Six of these a year hold the round wooden cross struts of a pool boat. Each grips one side of a 25 mm strut; an opposing half grips the other. Two M5 screws, 19 mm above and below the strut's axis, draw the halves together. On some, the flat back rests against a hull ring 20 mm from the strut's axis; on others it carries 10 mm washers. Along the strut there is 22 mm of room. A rough lift or a knock can pull the strut away from its support with 210 N at each clamp. Four stay in the dry hull, which gets warm in the sun; two work in the open stern, wet with pool water.

The clamp is a short beam: two screws hold its ends while the strut pushes on its middle. Taken as a point load, 105 N per screw at 19 mm gives 2.0 N m. Behind the strut I leave 7.5 mm of material, 18 mm wide, so the stress is 2000/(18 × 7.5²/6) = 12 MPa from the pull alone. Tightening adds to it, since the halves never meet: at 1 N m an M5 screw pulls with about 1000 N, which makes 113 MPa and breaks ASA, good for about 40. So turn each screw only until the strut has no play, then an eighth of a turn more. That is 0.1 mm, which takes about 80 N per screw to bend the clamp and adds 9 MPa. The total of 21 MPa suits ASA, which also stands warmth and water. Screws turned this lightly can shake loose. In the hull they have locking nuts, but the four in the stern go into plain threaded inserts, so buy those with a nylon patch on the thread; liquid thread lock can crack ASA.

Six pieces are quickly printed. Each lies on its flat back, so that this bending runs along the layers and doesn't pull them apart.

The block is 54 mm long, with 5.5 mm holes and 4 mm corners. Its face stops 0.5 mm short of the strut's axis. Two halves therefore keep a 1 mm gap, and the screws squeeze the wood instead of closing plastic on plastic.

The part in FreeCAD (millimetres):

```python
"""Strut clamp."""

import FreeCAD as App
import Part
from FreeCAD import Vector

CLEAR = {3: 3.4, 4: 4.5, 5: 5.5, 8: 8.4, 10: 10.2, 12: 12.2, 16: 16.4}
BARREL_FORE = 276
RING_BED = 9
RING_LAND = 2
RING_AFT = BARREL_FORE - RING_BED - RING_LAND
STRUT_X = 245
STRUT_D = 25
CLAMP_LONG, CLAMP_W, CLAMP_PITCH, CLAMP_GAP, CLAMP_CORNER = 54, 18, 38, 1, 4
CLAMP_HIGH = RING_AFT - STRUT_X


def clamp_half(long, high):
    """Half of a split clamp: its origin is on the strut's axis, its back at z = high."""
    half = Part.makeBox(long, CLAMP_W, high - CLAMP_GAP / 2,
                        Vector(-long / 2, -CLAMP_W / 2, CLAMP_GAP / 2))
    corners = [e for e in half.Edges if e.BoundBox.ZLength > 1]
    half = half.makeFillet(CLAMP_CORNER, corners)
    strut = Part.makeCylinder(STRUT_D / 2, CLAMP_W, Vector(0, 0, -CLAMP_W / 2))
    strut.rotate(Vector(0, 0, 0), Vector(1, 0, 0), 90)
    return half.cut(strut)


half = clamp_half(CLAMP_LONG, CLAMP_HIGH)
holes = [Part.makeCylinder(CLEAR[5] / 2, CLAMP_HIGH + 1, Vector(x, 0, 0))
         for x in (-CLAMP_PITCH / 2, CLAMP_PITCH / 2)]
clamp = half.cut(holes)

result = clamp
Part.show(result)
```
